Please design the floor of a 2.5 kg soccer robot; six a year. Datum: robot centre, x right, y rearward. Everything stands 7 mm above the carpet; keep 2.5 mm free below, and stay inside the robot's 178 mm circle.

- Four wheel brackets, 57° and 132° each side of the front: M3 at radius 59, 6 mm either side of a 2 mm dowel. The 52 mm wheels and their gears start at radius 68.5, axles 26 mm up.
- Dribbler blocks, reaching y −72.5: M3 at (±37.5, −63) and (±37.5, −45), 2 mm dowel at y −69.
- Coil plates: M3 at (±20.5, −35.5), M4 at (±20.5, 7.5).
- Tail block: M4 at (±14, 62.5). Spring post: M3 at (0, 81). Posts: M4 at (±72, 13).
- The chipping wedge swings within x ±32.3, back to y −48.3.
- A live coil, 33.8 mm wide, lies from y −32.5 to 3.5, its insulating pad 4.2 mm above the carpet.

All screws come from below. The plate also cools the coil.

The parts stand at 7 mm, so a 4 mm plate leaves 3 mm under it. That takes M4 countersinks 2.35 mm deep with the heads flush. I use 6061 aluminium: light, and it spreads the coil's heat. A laser cuts the outline; the well, screw holes and reamed dowel holes follow.

The coil's pad sits lower than the plate's top, so I mill a 37 × 36.6 mm well and leave a closed 1.2 mm floor. A through opening would expose the coil to the carpet and lose the cooling face.

Wheel bays 44 mm wide start at radius 67, 1.5 mm inside the gears. Their 8 mm corners leave each front horn about 15 mm wide at its neck. The dribbler block's two screws lie on either side of that neck, so the block stiffens it. The mouth is cut back to y −44, clear of the wedge.

CAD program (CadQuery, mm):

```python
"""Base plate. z = 0 is its underside, 3 mm above the carpet."""

import math
import cadquery as cq

BASE_T = 4
BASE_R = 86
FRONT_Y = -72.5
MOUTH_HALF, MOUTH_BACK = 32.5, -44
BAY_R, BAY_W, BAY_CORNER = 67, 44, 8  # cut-outs for the wheels
WELL_W, WELL_FLOOR = 37, 1.2  # the chip coil lies in a well with a closed floor
DOWEL_D = 2
FRONT_ANGLE = 57
REAR_ANGLE = 132
WHEEL_ANGLES = (FRONT_ANGLE, -FRONT_ANGLE, REAR_ANGLE, -REAR_ANGLE)
MOTOR_R = 55  # centre of the robot to the motor's face
FOOT_T = 8
FOOT_SCREW_T = 6
POST_X = 72
POST_Y = 13
BLOCK_T = 10
BLOCK_SCREW_YS, BLOCK_DOWEL_Y = (-63, -45), -69  # one screw each side of the horn's neck, which the block bridges
STROKE = 25
PLUNGER_Y = -3
FORMER_Y = -32.5
FORMER_L = 36
FRONT_YOKE_T = 6
REAR_YOKE_T = 8
YOKE_SCREW_X = 20.5
YOKE_BACK = FORMER_Y + FORMER_L + REAR_YOKE_T
FRONT_SCREW_Y, REAR_SCREW_Y = FORMER_Y - FRONT_YOKE_T / 2, YOKE_BACK - REAR_YOKE_T / 2
EAR_L = 3
BUFFERS = 2
BUFFER_T = 8
PAD_T = 3
EAR_Y = YOKE_BACK + BUFFERS * BUFFER_T + STROKE - PLUNGER_Y
PLUNGER_L = EAR_Y + EAR_L
ANCHOR_Y = 81
TAIL_Y = PLUNGER_Y + PLUNGER_L + PAD_T
TAIL_T = 8
TAIL_SCREW_X = 14
CLEAR = {3: 3.2, 4: 4.3}
SINK = {3: 6.8, 4: 9}  # ISO 10642


def spot(angle, r, t=0):
    """A place on a wheel's radius: r outward, t along the rim."""
    a = math.radians(angle)
    return (t * math.cos(a) + r * math.sin(a), t * math.sin(a) - r * math.cos(a))


BLOCK_X = MOUTH_HALF + BLOCK_T / 2
BRACKET_SCREWS = [spot(a, MOTOR_R + FOOT_T / 2, t) for a in WHEEL_ANGLES for t in (-FOOT_SCREW_T, FOOT_SCREW_T)]
BLOCK_SCREWS = [(s * BLOCK_X, y) for s in (1, -1) for y in BLOCK_SCREW_YS]
FRONT_YOKE_SCREWS, REAR_YOKE_SCREWS = ([(s * YOKE_SCREW_X, y) for s in (1, -1)] for y in (FRONT_SCREW_Y, REAR_SCREW_Y))
TAIL_SCREWS = [(s * TAIL_SCREW_X, TAIL_Y + TAIL_T / 2) for s in (1, -1)]
BASE_SCREWS = [*BRACKET_SCREWS, *BLOCK_SCREWS, *FRONT_YOKE_SCREWS, (0, ANCHOR_Y)]
POSTS = [(POST_X, POST_Y), (-POST_X, POST_Y)]
DOWELS = [spot(a, MOTOR_R + FOOT_T / 2) for a in WHEEL_ANGLES] + [(s * BLOCK_X, BLOCK_DOWEL_Y) for s in (1, -1)]


def notch(width, y):
    """A cutter as wide as given, from y towards the front."""
    return cq.Workplane("XY").center(0, y - BASE_R / 2).rect(width, BASE_R).extrude(BASE_T)


def in_bay(e):
    c = e.Center()
    return abs(math.hypot(c.x, c.y) - math.hypot(BAY_R, BAY_W / 2)) < 1e-3


def outer_corner(e):
    c = e.Center()
    return c.y > FRONT_Y + 1 and abs(c.x) < BASE_R - 1 and not in_bay(e)


def base_blank():
    blank = cq.Workplane("XY").circle(BASE_R).extrude(BASE_T)
    blank = blank.cut(notch(2 * BASE_R, FRONT_Y)).cut(notch(2 * MOUTH_HALF, MOUTH_BACK))
    for a in WHEEL_ANGLES:
        blank = blank.cut(notch(BAY_W, -BAY_R).rotate((0, 0, 0), (0, 0, 1), a))
    blank = blank.edges("|Z").filter(outer_corner).fillet(1.5)
    return blank.edges("|Z").filter(in_bay).fillet(BAY_CORNER)


def well():
    return (
        cq.Workplane("XY", origin=(0, FORMER_Y + FORMER_L / 2, WELL_FLOOR))
        .rect(WELL_W, FORMER_L + 0.6)
        .extrude(BASE_T)
        .edges("|Z")
        .fillet(2)
    )


def from_below(points):
    """The underside's workplane has its y axis reversed."""
    return [(x, -y) for x, y in points]


result = (
    base_blank()
    .cut(well())
    .faces("<Z")
    .workplane(origin=(0, 0, 0))
    .pushPoints(from_below(BASE_SCREWS))
    .cskHole(CLEAR[3], SINK[3], 90)
    .pushPoints(from_below([*POSTS, *REAR_YOKE_SCREWS, *TAIL_SCREWS]))
    .cskHole(CLEAR[4], SINK[4], 90)
    .pushPoints(from_below(DOWELS))
    .hole(DOWEL_D - 0.02)
)
```
